The user pulls this lever forward and down to drive a potato cutter. Positions are from its pivot, with the machine shut.

- Pivot: a fixed 12.8 mm bolt between lugs 100 mm apart.
- Link pin: 64 mm forward and 77 mm up. It has a 6 mm shoulder, 30 mm long, which also holds two 4 mm links, one each side, and a 1.6 mm washer.
- Swing: 124 degrees up and back. The links must be free to pass beside the lever.
- A usual potato puts 61 N m on the pivot at most; the hand should need no more than 170 N.
- Abuse: 250 N on the grip when shut, which puts about 1,330 N on the link pin.
- Room when shut: 430 mm forward and 325 mm up.
- Wet hands, knocks, washing; 20,000 a year.

A long hub, a bent arm, a pin boss and a rounded grip make one casting, parted in the plane of symmetry. I choose ductile iron, since a lever gets dropped and leaned on, and powder coat it.

The middle of the grip is about 428 mm from the pivot, so 61 N m takes 143 N. Its tip ends 387 mm forward and 271 mm up.

The arm is mostly 13 mm thick and 19 to 24 mm deep. Just below the link pin it is 22 mm deep. There 1,330 N × 68 mm over a section modulus of about 930 mm³, with draft and rounded corners taken off, gives at most about 97 MPa. At 13 mm it also passes between the links, which are 20 mm apart.

The pin boss is 19.6 mm wide, leaving 0.8 mm of total play along the pin's shoulder. The hub is 99.2 mm long with a 13 mm bore, so the bolt's 0.2 mm of play moves the grip sideways by only about 1 mm.

The part in CadQuery (millimetres):

```python
"""Lever."""

import math

import cadquery as cq

CORE_DRAFT = 3
LUG_X = 55
LUG_T = 10
PIVOT_BORE = 13
LUG_GAP = 2 * LUG_X - LUG_T
WASHER = {5: (5.3, 10, 1), 6: (6.4, 12, 1.6)}  # ISO 7089: bore, outside, thickness
PIN_D = 6
PIN_L = 30
PLAY, HUB_PLAY = 0.2, 0.4  # at the sides, with room for the powder coat
LINK_T = 4
CRANK, CRANK_D, PIN_HOLE = (-64, 77), 24, PIN_D + 0.1
CRANK_W = PIN_L - WASHER[PIN_D][2] - 2 * LINK_T - 4 * PLAY
HUB_D, HUB_MID_D, HUB_L = 22, 32, LUG_GAP - 2 * HUB_PLAY
ARM = [  # point on the centre line, depth, thickness
    ((0, 0), 25, 24), ((-16, 25), 24, 17), ((-31, 48), 22, 13), ((-46, 68), 22, 13), ((-64, 85), 24, 13),
    ((-87, 100), 24, 13), ((-116, 115), 23, 13), ((-150, 131), 22, 13), ((-194, 149.5), 20, 13),
    ((-236, 167.5), 19, 13), ((-274, 186), 20, 13), ((-310, 205.5), 20, 13)]
ARM_R, HUB_BLEND = 3, 5
GRIP_AT, GRIP_ANGLE, COLLAR_D, COLLAR_L = (-323, 216), 140.5, 23, 21
GRIP_L, GRIP_D, GRIP_NECK, GRIP_NOSE = 79, 28, 18, 17


def arm_section(point, along, depth, thickness, corner):
    x, y = thickness / 2, depth / 2
    y_end = y - x * math.tan(math.radians(CORE_DRAFT))
    outline = [(0, -y), (x, -y_end), (x, y_end), (0, y), (-x, y_end), (-x, -y_end), (0, -y)]
    section = cq.Sketch().polygon(outline).vertices("<X or >X").fillet(corner).reset()
    plane = cq.Plane(origin=(*point, 0), xDir=(0, 0, 1), normal=along)
    return section.wires().val().moved(plane.location)


def cast_lever():
    """The pivot is the z axis; z = 0 is the plane of symmetry and the mould's parting."""
    points = [point for point, _, _ in ARM]
    params = [0.0]  # chord length up to each point
    for start, end in zip(points, points[1:]):
        params.append(params[-1] + math.dist(start, end))
    spine = cq.Edge.makeSpline([cq.Vector(*point) for point in points], parameters=params)
    sections = [
        arm_section(point, spine.tangentAt(param, mode="parameter"), *size, ARM_R)
        for param, (point, *size) in zip(params, ARM)
    ]
    arm = cq.Workplane(obj=cq.Solid.makeLoft(sections))

    hub = (
        cq.Workplane("XZ")
        .moveTo(HUB_D / 2, -HUB_L / 2)
        .lineTo(0, -HUB_L / 2)
        .lineTo(0, HUB_L / 2)
        .lineTo(HUB_D / 2, HUB_L / 2)
        .spline(
            [(HUB_D / 2 + 2, HUB_L / 4), (HUB_MID_D / 2, 0), (HUB_D / 2 + 2, -HUB_L / 4), (HUB_D / 2, -HUB_L / 2)],
            tangents=[(0.06, -1), (-0.06, -1)],
            includeCurrent=True,
        )
        .close()
        .revolve(360, (0, 0, 0), (0, 1, 0))
    )
    # the seam between arm and hub
    around_hub = cq.selectors.BoxSelector((-20, -20, -20), (20, 20, 20), boundingbox=True)
    lever = arm.union(hub).edges(around_hub).fillet(HUB_BLEND)

    crank = (
        cq.Workplane("XY", origin=(*CRANK, 0))
        .circle(CRANK_D / 2)
        .extrude(CRANK_W / 2, both=True, taper=CORE_DRAFT)
    )
    # the seam between arm and crank, without the crank's rims and its parting line
    x, y = CRANK
    r, z = CRANK_D / 2 + 1, CRANK_W / 2 - 0.5
    around_crank = cq.selectors.BoxSelector((x - r, y - r, -z), (x + r, y + r, z), boundingbox=True)
    lever = (
        lever.union(crank)
        .edges(around_crank)
        .filter(lambda e: abs(e.Center().z) > 1)
        .fillet(2)
    )

    grip = (
        cq.Workplane("XY", origin=(*GRIP_AT, 0))
        .transformed(rotate=(0, 0, GRIP_ANGLE))
        .moveTo(-COLLAR_L, COLLAR_D / 2)
        .lineTo(-COLLAR_L - 4, COLLAR_D / 4)
        .lineTo(-COLLAR_L - 4, 0)
        .lineTo(GRIP_L, 0)
        .ellipseArc(GRIP_NOSE, GRIP_D / 2, 0, 90)
        .spline(
            [(GRIP_L * 0.4, GRIP_D * 0.41), (0, GRIP_NECK / 2)],
            tangents=[(-1, 0), (-1, 0)],
            includeCurrent=True,
        )
        .spline(
            [(-COLLAR_L / 3, COLLAR_D * 0.47), (-COLLAR_L, COLLAR_D / 2)],
            tangents=[(-1, 0.3), (-1, 0)],
            includeCurrent=True,
        )
        .close()
        .revolve(360, (0, 0, 0), (1, 0, 0))
    )
    return lever.union(grip)


bores = (
    cq.Workplane("XY", origin=(0, 0, -HUB_L))
    .circle(PIVOT_BORE / 2)
    .moveTo(*CRANK)
    .circle(PIN_HOLE / 2)
    .extrude(2 * HUB_L)
)

result = cast_lever().cut(bores)
```
